Design the moving half of a tape shear. Datum: the first of two 4 mm drive pins, with the shear open. A points in the opening direction, B across the tape. The second pin is at A 35, B 0.

The fixed blade's edge lies at A 19.3, and the tape from B 26.5 to 77. The blade slides on the fixed blade's face and cuts by moving 10 mm toward minus A.

Two shoulder screws of 4 mm diameter stand in the fixed blade at A 21.5, B 21.75 and 81.75. Springs on them press your part down, so it has to reach both and slide past them over the whole stroke. Round each screw the fixed blade has an ear, flush with its sliding face, 8.9 mm wide and from A 7.5 to 28. Beyond the ears the roller's yoke stands in the way up to A 7, and your part must stay clear of it when shut. When open, it must leave 2 mm free beyond the fixed edge.

Between the tape's edges a rubber roller passes 3 mm above the sliding face.

The pull is 50 N; the tape is film up to 0.2 mm thick with glue. It must take regrinding. 100 a year.

Only 3 mm is free under the roller, so the blade is 2.5 mm thick. It is laser-cut from O1 gauge plate, drilled, hardened, then ground on both faces and the bevel. Flat faces let the springs close the gap along the whole edge.

The edge leans 4 mm over its 51.7 mm length, so it cuts from one side to the other. It overlaps the tape channel by about 0.6 mm at each end, opens 2.7 mm or more, and passes the fixed edge by at least 3.3 mm. The 40 degree bevel leaves the sharp corner on the sliding face.

Two forks, 4.4 mm wide, run past the shoulder screws. Behind the first fork only 7.3 mm of steel remains. With the full pull at the tape's far edge the stress there is 50 x 55 / (2.5 x 7.3² / 6) = 124 MPa, low for hardened tool steel.

The pin holes are 4.1 mm, so the blade can lift and settle freely.

The part in CadQuery (millimetres):

```python
"""Moving blade. A guillotine: it floats on the two drive pins, springs press both its forks on the fixed blade, and its slanted edge shears the tape.

x is A and y is B - 18.5, so the first pin lies at (0, -18.5); z = 0 is the sliding face.
"""

import math
import cadquery as cq


def grid(firsts, seconds):
    return [(a, b) for a in firsts for b in seconds]


def pair(middle, half):
    return (middle - half, middle + half)


DOWEL_D = 4
HEAD_T = 10
TAPE_Z = 8
TAPE_W = 50.5
TAPE_MID, TAPE_END = TAPE_Z + TAPE_W / 2, TAPE_Z + TAPE_W
CUT_STROKE = 10
BLADE_T = 2.5
EAR_Y = (7.5, 28)
EAR_HALF = 4.45
BLADE_EDGE = ((22, TAPE_Z - 0.6), (26, TAPE_END + 0.6))
BLADE_BEVEL = 40
BLADE_STUDS = grid([21.5], pair(TAPE_MID, 30))
STUD_D = 4
CUTTER_T = 17
CUTTER_FACE = 31
HOLDER_T = 8
CUTTER_Z = -HEAD_T - CUTTER_T / 2
BLADE_PINS = grid((0, 35), [CUTTER_Z])


def outline(corners, thickness):
    """A plate through corners (x, y) or (x, y, fillet radius)."""
    plate = cq.Workplane("XY").polyline([c[:2] for c in corners]).close().extrude(thickness)
    for x, y, radius in (c for c in corners if len(c) == 3):
        plate = plate.edges(cq.selectors.NearestToPointSelector((x, y, thickness / 2))).fillet(radius)
    return plate


heel, toe = BLADE_EDGE
far = BLADE_STUDS[1][1]
back, tip, tail = CUTTER_FACE + HOLDER_T + 2, EAR_Y[0] + CUT_STROKE, pair(CUTTER_Z, 5.5)
along = cq.Vector(*toe) - cq.Vector(*heel)

foot = [(tip, tail[1], 5), (-5, tail[1], 2), (-5, tail[0], 2), (back, tail[0], 2), (back, 15)]
blade = outline(
    [(tip, toe[1]), toe, heel, (tip, heel[1]), *foot, (back - 3.5, far + EAR_HALF, 2), (tip, far + EAR_HALF)],
    BLADE_T,
)

slot_d = STUD_D + 0.4
slots = cq.Workplane("XY").pushPoints(BLADE_STUDS).slot2D(2 * CUT_STROKE + slot_d, slot_d).extrude(BLADE_T)

run = BLADE_T / math.tan(math.radians(BLADE_BEVEL))
edge = cq.Plane(origin=(*toe, 0), xDir=(along.y, -along.x, 0), normal=(-along.x, -along.y, 0))
bevel = cq.Workplane(edge).polyline([(0, 0), (run, BLADE_T), (0, BLADE_T)]).close().extrude(along.Length)

pins = cq.Workplane("XY").pushPoints(BLADE_PINS).circle((DOWEL_D + 0.1) / 2).extrude(BLADE_T)

result = blade.cut(slots).cut(bevel).cut(pins)
```
